- A removable outer panel that hides the battery door and lock of a mobile robot. It comes off by hand, without tools, each time the battery is changed.
- Datum: the robot's centre line, and the floor.
- It fills the space between seam lines 119 mm to either side, from 70 to 332 mm up.
- Its outer face continues the neighbouring covers: an arc of 555 mm radius in plan. Below 130 mm the surface curves inward, by 6 mm at the bottom; above 315 mm it starts to lean in, by just under 1 mm at the top.
- On the centre line, 150 and 290 mm up, the door has two 60 N magnets. With the steel pieces that meet them, they reach to 3.2 mm behind the outer face.
- Behind the lower edge stands a fixed skirt, up to 90 mm from the floor. Its face lies 10.3 mm inside the 555 mm arc. Two screw heads, 7.6 mm across, stand 2.3 mm out of it, 79 mm to either side and 73 mm up.
- No load beyond handling and knocks.
- 100 a year.

This is a thin, gently curved shell with no load, and only 100 are needed. Vacuum-formed ABS suits it: one simple tool gives the curve, and a router cuts the outline.

The wall is 3 mm. With the magnets' stack ending 3.2 mm behind the outer face, 0.2 mm remains for the adhesive that holds the steel pieces. No bosses or screws are needed.

I stop the panel half a millimetre short of the seam lines at the sides and top. It is thus 237 mm wide and 261.5 mm high, and leaves half of a 1 mm gap to each neighbour. The edges have no returns, so the shell lifts straight off its tool and pulls straight off the door.

A notch, 14 mm high and 172 mm wide at its top, is routed in the lower edge, with its sides sloping outward. It clears the skirt's two screw heads.

The bare shell gives the hand no hold. Tilted off from the notch's edge, the magnets resist with about 60 x (148 + 8) / 214 = 44 N, and the skirt leaves only 3.8 mm behind that edge, too little for fingers. So I add a pull loop of 20 mm polyester webbing, which is 1 mm thick and passes through that gap. Both ends are bonded side by side inside the skin with methacrylate adhesive, over 40 mm above the notch on the centre line. The loop hangs 40 mm below the notch's edge, and so stays 44 mm above the floor. The edge turns the pull into shear on the bond, of only 44 / (2 x 20 x 40) = 0.03 N/mm2.

CAD program (build123d, mm):

```python
"""Door skin."""

import functools
import math
from build123d import *

BACK = (0, -1, 0)
BASE_REAR = -345
PLAN_ARCS = [(555, -73), (34, -38), (410, -24), (30, -9), (1381, 10), (110, 68)]
SKIN, SEAM = 3, 1
COVER_BOTTOM, COVER_SEAM, COVER_TOP = 70, 332, 378
TAPER_LOW, TUCK_LOW, TAPER_HIGH, TUCK_HIGH = 130, 6, 315, 12
DOOR_HALF, NOTCH_HALF, NOTCH_HEIGHT, NOTCH_SLOPE = 119, 86, 14, 9


def polar(radius, angle):
    return Vector(radius * math.cos(math.radians(angle)), radius * math.sin(math.radians(angle)))


def block(x, y, z, mode=Mode.ADD):
    """A box between two values of each coordinate."""
    with Locations((sum(x) / 2, sum(y) / 2, sum(z) / 2)):
        Box(abs(x[1] - x[0]), abs(y[1] - y[0]), abs(z[1] - z[0]), mode=mode)


def outline(points, radius=0, plane=Plane.XY):
    """A polygon; a corner (x, y, r) has a radius of its own."""
    with BuildSketch() as sketch:
        with BuildLine():
            Polyline([p[:2] for p in points], close=True)
        make_face()
        radii = [p[2] if len(p) > 2 else radius for p in points]
        for r in set(radii) - {0}:
            corners = [Vector(p[:2]) for p, own in zip(points, radii) if own == r]
            fillet([v for v in sketch.vertices() if any((Vector(v) - c).length < 1e-4 for c in corners)], r)
    return plane * sketch.face()


def both_sides(half):
    """The corners of a right half, followed by their mirror images."""
    return half + [(-p[0], *p[1:]) for p in half[::-1] if p[0]]


@functools.cache
def plan_arcs():
    """The base's plan as tangent arcs: centre, radius, and the angles at which the skin faces at its ends."""
    right, point, start = [], Vector(0, BASE_REAR), -90
    for radius, end in PLAN_ARCS:
        centre = point - polar(radius, start)
        right.append((centre, radius, start, end))
        point, start = centre + polar(radius, end), end
    radius = point.X / math.cos(math.radians(start))
    front = (point - polar(radius, start), radius, start, 180 - start)
    rear = (*right[0][:2], -180 - right[0][3], right[0][3])
    return [rear, *right[1:], front, *[(Vector(-c.X, c.Y), r, 180 - b, 180 - a) for c, r, a, b in right[:0:-1]]]


def plan_wire(inset, z):
    return Wire([Edge.make_three_point_arc(*[c + polar(r - inset, t) + Vector(0, 0, z) for t in (a, (a + b) / 2, b)]) for c, r, a, b in plan_arcs()])


def tuck(z):
    """How far the skin leans in toward its lower and upper edges."""
    return TUCK_LOW * (max(TAPER_LOW - z, 0) / (TAPER_LOW - COVER_BOTTOM)) ** 2 + TUCK_HIGH * (max(z - TAPER_HIGH, 0) / (COVER_TOP - TAPER_HIGH)) ** 2


@functools.cache
def hull(inset):
    """The smooth body from which all covers are cut, so far inside the outer skin."""
    return Solid.make_loft([plan_wire(inset + tuck(z), z) for z in range(50, 396, 15)])


def cover(x, y, z, body=hull):
    """The part of the skin that lies in a box."""
    add(body(0))
    block(x, y, z, Mode.INTERSECT)
    add(body(SKIN), mode=Mode.SUBTRACT)


DOOR_NOTCH = [(NOTCH_HALF + 2 * NOTCH_SLOPE, COVER_BOTTOM - NOTCH_HEIGHT), (NOTCH_HALF, COVER_BOTTOM + NOTCH_HEIGHT, 6)]

# The pull loop of webbing is bonded inside the finished skin, over 40 mm above the notch on the centre line.
with BuildPart() as door:
    cover((SEAM / 2 - DOOR_HALF, DOOR_HALF - SEAM / 2), (-400, 0), (COVER_BOTTOM, COVER_SEAM - SEAM / 2))
    extrude(outline(both_sides(DOOR_NOTCH), plane=Plane.XZ.offset(300)), 60, dir=BACK, mode=Mode.SUBTRACT)

result = door.part
```
